- Four of these hold the two cheeks of a model excavator's boom apart and square, one near each straight edge.
- Cheeks: 3 mm thick, with inner faces 16 mm apart. Slots will be cut in them to suit.
- Datum: the pivot at the boom's nearer end, measured along the edge. Keep the first 7 mm free; the shortest straight edge ends at 96 mm.
- Cable ties 2.5 mm wide hold a hose outside the cheek and must loop back through this part. They sit 34 to 36 mm and 67 to 73 mm from the datum.
- Sideways load: about 2 N at the bucket when slewing is blocked.
- Low weight matters, since the arm can tip the machine.
- Indoors; 2,000 a year.

Two cheeks stay square if each web grips them at two well-spaced places. This web is 84 mm long and 16 mm wide, with two 10 mm tabs on each side, 70 mm apart. Centred 51 mm from the pivot, it runs from 9 to 93 mm, inside the straight edge.

Two slots of 28 x 8 mm save weight and pass the ties. They reach from 2.5 to 30.5 mm on either side of the middle, which covers every tie position given. A 5 mm bar remains between them, and strips of 4 mm along the cheeks. Each end also has a rounded notch, 5 mm deep and 8 mm wide.

It is laser-cut from 3 mm MDF, so each tab fills the cheek's thickness and glues to the same material. The part is symmetrical both ways, so the builder can't fit it wrongly.

CAD program (FreeCAD, mm):

```python
"""Boom web."""

import FreeCAD as App
import Part
from FreeCAD import Vector

T = 3                       # MDF sheet, to be set to each batch's thickness; glued slots are as wide
PLAY = 0.25                 # between plates that move past each other
TAB = 10
LEAD_IN = 0.4               # on tabs and keys
SIDES = (-1, 1)             # left, right
HEAD_Y = 1.5 * T
STICK_Y = HEAD_Y + PLAY
BOOM_Y = STICK_Y + T + PLAY
WEB_L = 84
WEB_TABS = 70
WEB_SLOT, WEB_SLOT_X, WEB_NOTCH = (28, 8), 16.5, 5


def tabs(points, length=TAB, width=T):
    """Each stands out of the face, and has a lead-in at its tip."""
    solids = []
    for x, y in points:
        out = 1 if y > 0 else -1
        root, tip = y - out * width / 2, y + out * width / 2
        outline = [
            Vector(x - length / 2, root, 0),
            Vector(x + length / 2, root, 0),
            Vector(x + length / 2, tip - out * LEAD_IN, 0),
            Vector(x + length / 2 - LEAD_IN, tip, 0),
            Vector(x - length / 2 + LEAD_IN, tip, 0),
            Vector(x - length / 2, tip - out * LEAD_IN, 0),
        ]
        face = Part.Face(Part.makePolygon(outline + outline[:1]))
        solids.append(face.extrude(Vector(0, 0, T)))
    return solids


def slot(x, length, width):
    """A round-ended slot through the sheet, centred on (x, 0)."""
    r = width / 2
    c = length / 2 - r
    wire = Part.Wire([
        Part.LineSegment(Vector(x - c, -r, 0), Vector(x + c, -r, 0)).toShape(),
        Part.Arc(Vector(x + c, -r, 0), Vector(x + c + r, 0, 0), Vector(x + c, r, 0)).toShape(),
        Part.LineSegment(Vector(x + c, r, 0), Vector(x - c, r, 0)).toShape(),
        Part.Arc(Vector(x - c, r, 0), Vector(x - c - r, 0, 0), Vector(x - c, -r, 0)).toShape(),
    ])
    return Part.Face(wire).extrude(Vector(0, 0, T))


part = Part.makeBox(WEB_L, 2 * BOOM_Y, T, Vector(-WEB_L / 2, -BOOM_Y, 0))
part = part.multiFuse(tabs([(e * WEB_TABS / 2, s * (BOOM_Y + T / 2)) for e in SIDES for s in SIDES]))
part = part.removeSplitter()
for s in SIDES:
    part = part.cut(slot(s * WEB_SLOT_X, *WEB_SLOT))
    part = part.cut(slot(s * WEB_L / 2, 2 * WEB_NOTCH, WEB_SLOT[1]))

result = part.removeSplitter()
Part.show(result)
```
